Design the case of a small hollow servo motor that tilts a robot's wrist. Positions run from the gear's mounting face, negative into the motor.

Gear: Ø80, with a Ø64 recess 3.7 deep and twelve M3 screws on Ø74 that pass through your part into the wrist casting. The casting's seat is at −4, in a Ø82 recess, and its bore beyond is Ø57.

Inside: a stator Ø42 × 28 from −14, whose Ø36 windings stand out 4 mm at each end and need 2 mm of air; a bearing 20 × 27 × 4 from −8 to −4, with a spring washer 1.5 thick in front; a lip seal 20 × 26 × 4 ending at +3. At −53 an end shield closes the case with a Ø42 spigot and four M2.5 on Ø49.

The gear reacts with 52 N m. The stator gets hot, up to 120 °C, and must not turn. We need 300 a year.

Stator, bearing, seal and gear must share one axis, so the case is turned. 6061 carries the stator's heat into the wrist casting.

The stator is held by shrinkage alone. It is 0.15% larger than its Ø42 bore, or 0.06 mm. At 150 °C the case grows by about 0.13 mm, so it drops over the stator and grips as it cools. At 120 °C the aluminium has outgrown the stator's steel by about 0.05 mm, which leaves only about 0.01 mm of grip. That still holds the motor's torque of about 1 N m, but an H7 bore may come out 0.025 mm larger and let the stator turn. So each case must be bored 0.06 to 0.08 mm smaller than its own stator measures. A shoulder with a Ø40 bore stops the stator at −14 and keeps 2 mm round the windings.

Ahead of it a Ø27 seat, 5.5 mm long, takes bearing and spring washer, and a thin web separates them from the seal.

The flange is Ø80 and 4 mm thick, clamped between gear and casting by the gear's own twelve screws. At 52 N m each has to hold about 117 N by friction. A 3 mm spigot centres the gear.

The case behind is Ø56.9, which slides into the Ø57 bore and leaves a 7.4 mm wall, enough for the M2.5 threads at the back.

The model, in OpenSCAD:

```openscad
// Pitch motor housing.

$fn = 96;

FIT = 0.04;  // off a spigot that centres in an H7 seat
CASE_FIT = 0.12;
LEAD = 0.5;  // lead-in chamfer
PITCH = 0.45;  // of the M2.5 threads
CLEARANCE = 3.4;  // for M3
eps = 0.01;

// Reducer
reducer_d = 80;
reducer_pilot = 64;  // the recess in the brim
circle_d = 74;
screws = 12;
flange = 4;  // thickness of the motor's flange under the brim
PILOT_H = 3;  // of the spigot that centres a reducer on its motor

// Motor: it hangs from z = 0 toward -z
motor_case = 57;
stator = 42;
stack = 28;
coil = 4;  // how far the winding stands out of the stack
journal = 20;  // bearing: bore, outside, width
seat = 27;
bearing_w = 4;
seal = [26, 4];  // outside, width
web = 8;  // of the end shield, behind the rear bearing
shield_screw = [49, 2.5, 12];  // circle, thread, length
shield_sink = 5;  // where the brake covers these screws

FRONT_WEB = 2.5;
SHIELD_SPIGOT = 4.5;
WAVE_WASHER = 1.5;
COIL_AIR = 2;  // from the potted winding to any metal
STACK_SHOULDER = 1;  // what the stack stops on

wall = FRONT_WEB + WAVE_WASHER + bearing_w;
stack_z = -(wall + COIL_AIR + coil);
shield_z = stack_z - stack - coil - COIL_AIR - 0.5;
bearing_z = shield_z - 3.5;  // inner face of the rear bearing
back = shield_z - SHIELD_SPIGOT;
brake_z = bearing_z - bearing_w - web;
shield = back - brake_z;
thread_depth = shield_screw[2] - shield + shield_sink + 2 * PITCH;

case_d = motor_case - CASE_FIT;
pilot = reducer_pilot - FIT;
step = stator - 2 * STACK_SHOULDER;
lip = journal + 3;
seal_z = PILOT_H - seal[1];

outside = [
    [case_d, back, LEAD],
    [case_d, -flange],
    [reducer_d, -flange, LEAD],
    [reducer_d, 0, LEAD],
    [pilot, 0],
    [pilot, PILOT_H, LEAD]
];
inside = [
    [stator, back, LEAD],
    [stator, stack_z],
    [step, stack_z],
    [step, -wall],
    [seat, -wall, LEAD],
    [seat, -FRONT_WEB],
    [lip, -FRONT_WEB],
    [lip, seal_z],
    [seal[0], seal_z],
    [seal[0], PILOT_H, LEAD]
];

function corner(p) = [p[0] / 2, p[1]];
function toward(a, b, distance) = a + distance * (b - a) / norm(b - a);

// Half the section of a round body, from its corners: [diameter, height], and a chamfer.
module section(points) {
    n = len(points);
    polygon([
        for (i = [0 : n - 1])
            let (
                p = corner(points[i]),
                before = corner(points[(i + n - 1) % n]),
                after = corner(points[(i + 1) % n])
            )
            each len(points[i]) > 2
                ? [toward(p, before, points[i][2]), toward(p, after, points[i][2])]
                : [p]
    ]);
}

// Revolves a piece from its two contours, each from the low end to the high one.
module turned(outside, inside) {
    rotate_extrude($fn = 192)
        section(concat(outside, [for (i = [len(inside) - 1 : -1 : 0]) inside[i]]));
}

module ring(circle_d, count, phase = 0) {
    for (k = [0 : count - 1])
        rotate([0, 0, phase + 360 * k / count])
            translate([circle_d / 2, 0, 0])
                children();
}

module flange_holes() {
    ring(circle_d, screws, 180 / screws)
        translate([0, 0, -flange - eps])
            cylinder(d = CLEARANCE, h = flange + 2 * eps);
}

module shield_threads() {
    m = shield_screw[1];
    ring(shield_screw[0], 4, 45)
        translate([0, 0, back - eps]) {
            cylinder(d = m, h = thread_depth + eps);
            // the hole under the thread
            cylinder(d = m - PITCH, h = thread_depth + 2 * PITCH + eps);
        }
}

difference() {
    turned(outside, inside);
    flange_holes();
    shield_threads();
}
```
